- Two per aircraft, 240 a year.
- Each keeps one end of a drone's battery in place on its tray, and guides it when it is put in from above by feel.
- Datum: the tray's centre, top face; y along the battery.
- Battery: 72 mm wide, 135 mm long, 66 mm high, 1.4 kg, held down by two straps at y = ±25, each 20 mm wide.
- Fixing: the tray's own M3 screws at x = ±44, y = 64, with 5.7 mm heads.
- Neighbour: a socket's stand begins at x = 49.5, from y = 22 to 71. The tray ends at y = 73, but at this end a notch, 56 mm wide in the middle, reaches in to y = 70. It clears a fan, whose screw heads stand above the tray and come to y = 71.8.
- Load: 29 N from the battery, endwise or sideways, in a hard landing.
- Dry inside the body; warm air from the battery.

The straps hold the battery down; the fence only has to stop it from sliding. It is a U round the battery's end, 18 mm high with walls of 3 mm, and its legs reach 14 mm along the sides, well short of the straps.

The play is 0.5 mm on each side, which the battery finds by itself: the top 3 mm of the walls open outward by about 1 mm.

If the whole 29 N presses on the end wall, which spans 73 mm, the moment is 29 × 73 / 8 = 265 N mm. On a section 18 mm high and 3 mm thick that is 10 MPa, low for PA12. The wall's back, at y = 71, is 0.8 mm from the fan's screw heads. The load doesn't bow it against them: the battery's cells lie across it, so its end is straight and stiff and bears beside the corners.

Two ears, 2 mm thick and 10 mm wide, go under screws that are there anyway, so the fence adds no fasteners. They end 0.5 mm before the socket's stand. Powder printing makes the U with its ears and lead-in in one piece.

The model, in FreeCAD:

```python
"""Battery fence. Cups one end of the battery; the tray's screws pass its ears"""

import math

import FreeCAD as App
import Part
from FreeCAD import Vector

PLATE_T = 2
POST_XY = (44, 64)
BATTERY = (72, 135, 66)
FENCE_H, FENCE_T, FENCE_LEG, FENCE_PLAY = 18, 3, 14, 0.5


def rectangle(x, y, z):
    """Closed wire of a rectangle centred on the Z axis"""
    return Part.makePolygon([
        Vector(-x / 2, -y / 2, z),
        Vector(x / 2, -y / 2, z),
        Vector(x / 2, y / 2, z),
        Vector(-x / 2, y / 2, z),
        Vector(-x / 2, -y / 2, z),
    ])


width, end = BATTERY[0] + 2 * FENCE_PLAY, BATTERY[1] / 2 + FENCE_PLAY
outer = width + 2 * FENCE_T
fence = Part.makeBox(outer, FENCE_LEG + FENCE_T, FENCE_H, Vector(-outer / 2, end - FENCE_LEG, 0))

# ears
x, y = POST_XY
r = 5
slot = Part.Wire([
    Part.LineSegment(Vector(-x, y - r, 0), Vector(x, y - r, 0)).toShape(),
    Part.Arc(Vector(x, y - r, 0), Vector(x + r, y, 0), Vector(x, y + r, 0)).toShape(),
    Part.LineSegment(Vector(x, y + r, 0), Vector(-x, y + r, 0)).toShape(),
    Part.Arc(Vector(-x, y + r, 0), Vector(-x - r, y, 0), Vector(-x, y - r, 0)).toShape(),
])
ears = Part.Face(slot).extrude(Vector(0, 0, PLATE_T))
for side in (-1, 1):
    ears = ears.cut(Part.makeCylinder(1.7, PLATE_T + 2, Vector(side * x, y, -1)))

part = fence.fuse(ears).removeSplitter()
part = part.cut(Part.makeBox(width, 2 * end, FENCE_H, Vector(-width / 2, -end, 0)))

# lead-in
inset = 3 * math.tan(math.radians(20))
lead_in = Part.makeLoft([
    rectangle(width + 2 - 2 * inset, 2 * end + 2 - 2 * inset, FENCE_H - 3),
    rectangle(width + 2, 2 * end + 2, FENCE_H),
], True, True)
part = part.cut(lead_in).removeSplitter()

result = part
Part.show(result)
```
